A swinging arm in a robot hand turns on a small ball bearing, 3 x 7 x 3 mm, opposite its servo. The bearing must be held a fixed distance off the wall of the bracket beside it, and this part does that.

Take the wall's face as datum. The bearing's near end is 1.8 mm away. An M3 screw passes through bearing and part into a clinch nut, which sits in a 4.2 mm hole in the wall and doesn't fill it up to the face. Tightening the screw clamps the stack.

The bearing's inner ring is 4.3 mm across. Round it lies a thin shield, out to 5.8 mm, which turns with the outer ring and must not be touched. The arm's pull across the screw reaches about 65 N. We need 600 a year.

The two ends ask for different diameters. On the bearing side only the inner ring may be touched, so the bush ends in a nose of 4.3 mm. On the wall side 4.3 mm would rest on almost nothing, because the hole there is 4.2. So the body is 5.6 mm, which gives a ring 0.7 mm wide to bear on.

The whole is 1.8 mm long, with the nose taking the last 0.6. That keeps the body at least 0.6 mm off the turning shield. The bore is 3.1 mm, a close fit on the M3 screw, so the bush stays central and the nose doesn't slide off the ring.

Aluminium 6061 is strong enough: the screw's clamping force only compresses it. It is turned, drilled and parted off bar in one set-up, which keeps nose, bore and end faces true to each other. Its length needs care, since it places the bearing.

The part in build123d (millimetres):

```python
"""Idler bush. Holds the bearing's inner ring off the wrist bracket."""

from build123d import *

BAR_WIDTH = 58.5
BEARING_WIDTH = 3
BEARING_LIP = 0.8
BUSH, BUSH_NOSE, BUSH_STEP, BUSH_BORE = 5.6, 4.3, 0.6, 3.1
BEARING_FACE = -BAR_WIDTH / 2 - BEARING_LIP
IDLER_WALL = -25.25
BUSH_LENGTH = IDLER_WALL - BEARING_FACE - BEARING_WIDTH

with BuildPart() as bush:
    with BuildSketch():
        Circle(BUSH / 2)
    extrude(amount=BUSH_LENGTH - BUSH_STEP)
    with BuildSketch():
        Circle(BUSH_NOSE / 2)
    extrude(amount=BUSH_LENGTH)
    Hole(BUSH_BORE / 2)

result = bush.part
```
